Twelve wound teeth close into a servo motor's stator ring. Each tooth is a 38 mm stack of 76 sheets, and this is the sheet for all but the last of them: 54 million a year.

Take the motor's axis as datum, with the tooth along +x.
- The ring is 55.09 mm outside, shrunk into a frame, and 29.4 mm in the bore.
- Each tooth fills 30°. Neighbours must locate each other, and are joined by welds on the outer seams that may not stand proud.
- The coil lies between x = 15.7 and 24, over a 0.19 mm film, and is 3.2 mm deep on each side where the slot allows.
- Plastic end pieces push a 1.5 × 1.2 mm peg, long side radial, into the stack at x = 25.75.

The field at the bore averages about 0.85 T over a tooth, alternating at 250 Hz. The stack has to hold together while it is wound. Peak torque is 3.82 N m for the whole ring.

At 250 Hz the iron has to be thin, and at this volume it has to come from a progressive die. I use 0.5 mm M400-50A strip with bonding varnish.

The tooth is 4.6 mm wide. The pitch at the bore is 7.7 mm, so it carries 0.85 × 7.7 / 4.6 = 1.4 T, short of saturation. The shoe widens to 5.6 mm, which holds the film and coil and leaves slot openings of about 2.1 mm.

A round tongue of 0.45 mm radius on one side enters a groove 0.02 mm larger on the next tooth. Nicks of 0.25 mm at the outer corners keep the welds below the rim.

Two half-sheared pegs, 1 mm across, lock each sheet to the next in the die. The last sheet of a stack is a part of its own, with holes in place of the pegs, so that the stacks come apart in the die and no peg stands out at the end. The slot for the plastic peg lies behind the middle of the tooth, where the flux parts to both sides, so it costs little.

The model, in CadQuery:

```python
"""Stator lamination."""

import math
import cadquery as cq

SLOTS = 12
STATOR_D, STATOR_BORE = 55, 29.4
SHRINK_FIT = 0.09  # a frame at 100 C outgrows the stator by 0.05
SHEET_T = 0.5
TOOTH_W, SHOE_W, SHOE_ROOT, SHOE_ANGLE, YOKE_AT = 4.6, 5.6, 15.5, 60, 24.2
TONGUE_AT, TONGUE_R, TONGUE_PLAY, WELD_NICK = 26.3, 0.45, 0.02, 0.25
STACK_HOLE_AT = 25.75
STACK_HOLE = (1.5, 1.2)
INTERLOCK_AT, INTERLOCK_D, INTERLOCK_H = (25.7, 3.2), 1, 0.25


def polar(radius, angle):
    return radius * math.cos(math.radians(angle)), radius * math.sin(math.radians(angle))


def slope(angle):
    return math.tan(math.radians(angle))


STATOR_INTERLOCKS = [(INTERLOCK_AT[0], side * INTERLOCK_AT[1]) for side in (-1, 1)]
HALF_SLOT = 180 / SLOTS


def tooth_outline():
    """Shoe, tooth and yoke, from the bore to the rim."""
    bore, rim = STATOR_BORE / 2, (STATOR_D + SHRINK_FIT) / 2
    tip = SHOE_ROOT - (SHOE_W - TOOTH_W) / 2 / slope(SHOE_ANGLE)
    upper = [(math.sqrt(bore**2 - (SHOE_W / 2) ** 2), SHOE_W / 2), (tip, SHOE_W / 2), (SHOE_ROOT, TOOTH_W / 2),
             (YOKE_AT, TOOTH_W / 2), (YOKE_AT, YOKE_AT * slope(HALF_SLOT)), polar(rim, HALF_SLOT)]
    lower = [(x, -y) for x, y in upper]
    return (
        cq.Workplane("XY")
        .polyline(lower)
        .threePointArc((rim, 0), upper[-1])
        .polyline(upper[-2::-1], includeCurrent=True)
        .threePointArc((bore, 0), lower[0])
        .close()
    )


def stator_sheet():
    sheet = tooth_outline().extrude(SHEET_T)
    sheet = sheet.edges("|Z").edges(">X").chamfer(WELD_NICK)  # keeps the weld spots under the rim
    sheet = (
        sheet.edges("|Z")
        .filter(lambda e: abs(abs(e.Center().y) - TOOTH_W / 2) < 0.01)
        .fillet(SHEET_T / 2)
    )
    tongue = cq.Workplane("XY").moveTo(*polar(TONGUE_AT, HALF_SLOT)).circle(TONGUE_R).extrude(SHEET_T)
    groove = cq.Workplane("XY").moveTo(*polar(TONGUE_AT, -HALF_SLOT)).circle(TONGUE_R + TONGUE_PLAY).extrude(SHEET_T)
    # for the insulators' pegs
    stack_hole = cq.Workplane("XY").moveTo(STACK_HOLE_AT, 0).slot2D(*STACK_HOLE).extrude(SHEET_T)
    return sheet.union(tongue).cut(groove).cut(stack_hole)


interlocks = cq.Workplane("XY").pushPoints(STATOR_INTERLOCKS).circle(INTERLOCK_D / 2).extrude(INTERLOCK_H)

lamination = stator_sheet().cut(interlocks).union(interlocks.translate((0, 0, SHEET_T)))

result = lamination
```
